- Lower half of a floor robot's water tank, lifted straight up to fill. 300,000 a year.
- Datum: robot's centre on the floor, x right, y forward, z up, in mm.
- It stands on a shelf at z 46, against a wall at y -91.7, and continues the body's skin, radius 174.4. Beyond x ±136 the wall slants back, and meets the skin at about (±144, -98).
- A fan hump rises from the shelf to z 56: x ±58, y back to -155.
- Pegs at (±84, -132): 7 dia, 5 high.
- Valve cartridge at (104, -113): 10 dia, 9.8 high, O-ring 10.5 outside; side port 3.8 above its foot. A 4 dia nipple opens it from below, up to z 52.
- The upper half joins at z 69, watertight for good. Its catch, 14 wide, hangs down to z 59 at the front and swings back to y -95.
- Must hold 250 ml below the joint; 3.5 N of water in all.

The tank is an open tray in ABS, moulded with its rim as the parting line and then welded to its upper half. Walls and floor are 1.6 mm.

Inside, about 16,200 mm² × 21.4 mm gives 347 ml. The hollow over the fan hump, with 0.3 mm of clearance, takes 78 ml and the sockets a little more, so about 260 ml remain.

Two sockets of 7.3 mm drop over the pegs and locate the tank as it comes down. A recess 16 mm wide and 4 mm deep in the front wall gives the catch room to swing.

The valve sits in a sleeve whose lower bore, 9.94 mm, grips the cartridge and squeezes its O-ring. Higher up the sleeve widens, so that the ring passes the slits unhurt. The slits let water reach the port at z 51. The last 3.4 mm above the floor, about 28 ml, stays behind.

CAD program (build123d, mm):

```python
"""Tank."""

import math
from build123d import *

SIDES = (1, -1)  # right, left
DRAFT = 0.6
THICK = 2.5
THIN = 1.6
BLEND, SMALL_BLEND = 1, 0.8  # radii of the inside corners between thick and between thin walls
SHOULDER_R = 174.4
TANK_END = ((135.8, -92), (146, -100))
TANK_Z = 46
TANK_SEAM_Z = 69
HUMP = (58, -155, 10)  # half width, rear and height of the room left for the fan
TANK_PEGS = [(s * 84, -132) for s in SIDES]
CLIP_W = 14
VALVE = (104, -113)
STEEL = []  # each hollow of a moulding, with the way in which the mould's steel draws out of it


def disc(at, d):
    return Face(Wire.make_circle(d / 2, Plane((at[0], at[1], 0))))


def discs(places, d):
    return [disc(at, d) for at in places]


def polygon(points):
    """A face through (x, y) or (x, y, corner radius)."""
    area = sum(a[0] * b[1] - a[1] * b[0] for a, b in zip(points, [*points[1:], points[0]]))
    face = Face(Wire.make_polygon([p[:2] for p in (points if area > 0 else points[::-1])]))
    for x, y, r in (p for p in points if len(p) > 2 and p[2]):
        face = face.fillet_2d(r, [face.vertices().sort_by_distance((x, y, 0))[0]])
    return face


def rect(x0, x1, y0, y1, r=0):
    return polygon([(x0, y0, r), (x1, y0, r), (x1, y1, r), (x0, y1, r)])


def patch(at, w, h, r=0, turn=0):
    return Pos(at[0], at[1]) * Rot(0, 0, turn) * rect(-w / 2, w / 2, -h / 2, h / 2, r)


def symmetric(half):
    """A face from its right half."""
    return polygon([*half, *[(-p[0], *p[1:]) for p in half[::-1]]])


def prisms(outline, start, end, draft=DRAFT, on=Plane.XY, r=0):
    """Solids that have the outline at start and narrow toward end by the draft; r rounds their edges at end."""
    way, solids = on.z_dir * (end - start), []
    for face in [f for o in (outline if isinstance(outline, list) else [outline]) for f in o.faces()]:
        solid = Solid.extrude(on.offset(start) * face, way)
        walls = [f for f in solid.faces() if abs(f.normal_at().dot(on.z_dir)) < 0.5]
        solid = solid.draft(walls, Plane(on.offset(start).origin, z_dir=way), draft) if draft else solid
        solids.append(solid.fillet(r, solid.faces().sort_by(Axis(on.origin, way))[-1].edges()) if r else solid)
    return solids


def turned(profile, at=(0, 0)):
    """A solid of revolution about z from (r, z) or (r, z, corner radius); its seam lies in front."""
    return Pos(at[0], at[1]) * Solid.revolve(Plane.YZ * polygon(profile), 360, Axis.Z)


def grow(outline, start, end, draft=DRAFT, on=Plane.XY, r=0):
    """Extrudes a wall, rib or boss, narrowing from start to end."""
    add(prisms(outline, start, end, draft, on, r))


def hollow(solids, draws):
    """Takes solids out of the part; draws is the way in which the steel leaves them."""
    add(solids, mode=Mode.SUBTRACT)
    STEEL.append((Vector(draws).normalized(), solids))


def sink(outline, start, end, draft=DRAFT, on=Plane.XY, r=0):
    """Extrudes a pocket or hole, entering at start and narrowing to end."""
    hollow(prisms(outline, start, end, draft, on, r), on.z_dir * (start - end))


def corners(part, kind, where=lambda middle: True):
    """The edges at which two faces meet in a sharp corner, INSIDE or OUTSIDE, chosen by their middle."""
    sides = {}
    for face in part.faces():
        for edge in face.edges():
            if where(edge @ 0.5):
                sides.setdefault(edge, []).append((face.normal_at(edge @ 0.5), edge % 0.5))
    return [edge for edge, two in sides.items() if len(two) == 2 and kind * two[0][0].cross(two[1][0]).dot(two[0][1]) > 0.75]


def round_holes(places, start, end, wall):
    """wall: (radius, depth) from the mouth down."""
    profile = [(0, start), *[(r, start + math.copysign(depth, end - start)) for r, depth in wall], (0, end)]
    hollow([turned(profile, at) for at in places], (0, 0, start - end))


UP, DOWN = (0, 0, 1), (0, 0, -1)
INSIDE, OUTSIDE = -1, 1


def along(line, x, back=0):
    """The point of a slanted joint line at x, set back square to the line."""
    (x0, y0), (x1, y1) = line
    slope = (y1 - y0) / (x1 - x0)
    return x, y0 + slope * (x - x0) - back * math.hypot(1, slope)


def tank_plan(more=0):
    front = TANK_END[0][1] + more
    return symmetric([(TANK_END[0][0] + 0.35 * more, front), along(TANK_END, 190, -more), (190, -190)])


def clip_recess(more=0):
    return rect(-CLIP_W / 2 - 1 - more, CLIP_W / 2 + 1 + more, TANK_END[0][1] - 4 - more, -80)


plan = lambda inset: disc((0, 0), 2 * (SHOULDER_R - inset)) & tank_plan(-inset)
half, rear, high = HUMP
hump = lambda more: prisms(rect(-half - more, half + more, rear - more, -80, 8 + more), TANK_Z - 1, TANK_Z + high + more, 2, r=BLEND + THICK + more)
with BuildPart() as tank:
    grow(plan(0), TANK_SEAM_Z, TANK_Z)
    hollow(hump(0.3), DOWN)
    fillet(corners(tank.part, OUTSIDE, lambda at: at.Z < TANK_Z + high + 0.5), 1.5)
    sink(clip_recess(), TANK_Z - 1, TANK_SEAM_Z)
    hollow([prisms(plan(THIN), TANK_SEAM_Z, TANK_Z + THIN)[0].cut(*hump(0.3 + THIN), *prisms(clip_recess(THIN), TANK_Z - 1, TANK_SEAM_Z + 1))], UP)
    fillet([e for e in corners(tank.part, INSIDE, lambda at: at.Z > TANK_Z + 1) if e.bounding_box().max.Z < TANK_SEAM_Z - 1], SMALL_BLEND)
    # Sockets for the shell's pegs, and the valve's sleeve, which is wider where it is slit, so that the O-ring passes
    grow(discs(TANK_PEGS, 10.4), TANK_Z + THIN, TANK_Z + 7, 3)
    sink(discs(TANK_PEGS, 7.3), TANK_Z, TANK_Z + 5.4, 3)
    grow(disc(VALVE, 14), TANK_Z + THIN, TANK_Z + 11)
    sink(patch(VALVE, 15, 3), TANK_Z + 11, TANK_Z + 5)
    round_holes([VALVE], TANK_Z + 11, TANK_Z + 1.2, [(5.5, 0), (5.4, 6.1), (4.97, 6.9), (4.97, 9.8)])
    sink(disc(VALVE, 6), TANK_Z + 1.2, TANK_Z, 0)

result = tank.part
```
